At the rear of our quadcopter the two battery leads can slip out sideways under the top plate. Design a piece that keeps them in and closes the gap above the side covers.

Datum: the plate's underside on the centreline, y rearward from the craft's centre, depth downward. The plate ends at y = 86 and x = ±16.5. Two 5 mm posts pass through the space at (±13, 80). The tail moulding's top lies 8 mm down around them. The leads are 4 mm thick, within x = ±7 there, and rise to the plug behind y = 86. The covers stand outside x = ±16.5; their top edge falls from 1.5 mm down at y = 55 to 5.5 mm at y = 77.

Only the leads' own spring and crash jolts load it. No extra screws, please. 5,000 a year.

With so little load and no screws allowed, a soft moulding that grips the posts does the job. TPU with 4.8 mm holes sits on the 5 mm posts with 0.2 mm of squeeze, and the top plate then shuts it in.

Two blocks round the posts fill the 8 mm down to the tail moulding. Between them a 19 mm opening is left for the leads, more than 2 mm clear on each side. From the blocks, side rails 2 mm thick run forward to y = 55. They taper from the full 8 mm to about 3.7 mm, following the covers' edge and overlapping it by at least 2 mm, so no gap shows.

A web 1.5 mm thick joins both sides against the plate, from y = 70 to 84. It makes one piece of the two and leaves the space under it to the leads. The flat top face is the mould's parting, with half a degree of draft on the blocks and rails below it. The post holes and the web's 1.5 mm edges are straight; TPU is soft enough to strip off such short faces.

CAD program (CadQuery, mm):

```python
"""Lead yoke. The yoke under the rear of the top plate that keeps the battery leads in.

x and y are the brief's; z runs upward from the ground, and the plate's underside is at z = 36.5.
"""

import cadquery as cq

BOTTOM_Z = 4.5
TOP_T = 2
FRAME_HEIGHT = 34
ROOF_Z = BOTTOM_Z + FRAME_HEIGHT
TOP_Z = ROOF_Z - TOP_T
BODY_HALF = 16.5
POST_X = 13
TAIL_POST_Y = 80
POST_D = 5
TAIL_END = 86
DRAFT = 1
TAIL_SLEEVE_X = 9.5
TAIL_SLEEVE_TOP = 28.5
TAIL_GRIP = 0.2
RAIL_FRONT, RAIL_T, RAIL_TIP_H, RAIL_WEB_Y, RAIL_WEB_T = 55, 2, 3.5, 70, 1.5


def pairs(*points):
    return [(side * x, y) for x, y in points for side in (1, -1)]


TAIL_HOLES = pairs((POST_X, TAIL_POST_Y))

inner, eye = BODY_HALF - RAIL_T, 4.2
rail = (
    cq.Workplane("XY", origin=(0, 0, TOP_Z))
    .moveTo(inner, RAIL_FRONT)
    .lineTo(BODY_HALF, RAIL_FRONT)
    .lineTo(BODY_HALF, TAIL_END - 1)
    .tangentArcPoint((-1, 1))
    .lineTo(TAIL_SLEEVE_X + 1, TAIL_END)
    .tangentArcPoint((-1, -1))
    .lineTo(TAIL_SLEEVE_X, TAIL_POST_Y - eye + 2)
    .tangentArcPoint((2, -2))
    .lineTo(inner - 1, TAIL_POST_Y - eye)
    .tangentArcPoint((1, -1))
    .close()
    .extrude(TAIL_SLEEVE_TOP - TOP_Z, taper=DRAFT / 2)
)
wedge = [(RAIL_FRONT - 1, TOP_Z - RAIL_TIP_H), (75, TAIL_SLEEVE_TOP), (75, 20), (RAIL_FRONT - 1, 20)]
rail = rail.cut(cq.Workplane("YZ").polyline(wedge).close().extrude(20))
rail = rail.mirror("YZ", union=True)

web = cq.Workplane("XY", origin=(0, (RAIL_WEB_Y + TAIL_END - 2) / 2, TOP_Z - RAIL_WEB_T)).box(
    2 * inner + 1, TAIL_END - 2 - RAIL_WEB_Y, RAIL_WEB_T, centered=(True, True, False)
)
result = (
    rail.union(web)
    .copyWorkplane(cq.Workplane("XY", origin=(0, 0, TOP_Z)))
    .pushPoints(TAIL_HOLES)
    .hole(POST_D - TAIL_GRIP)
)
```
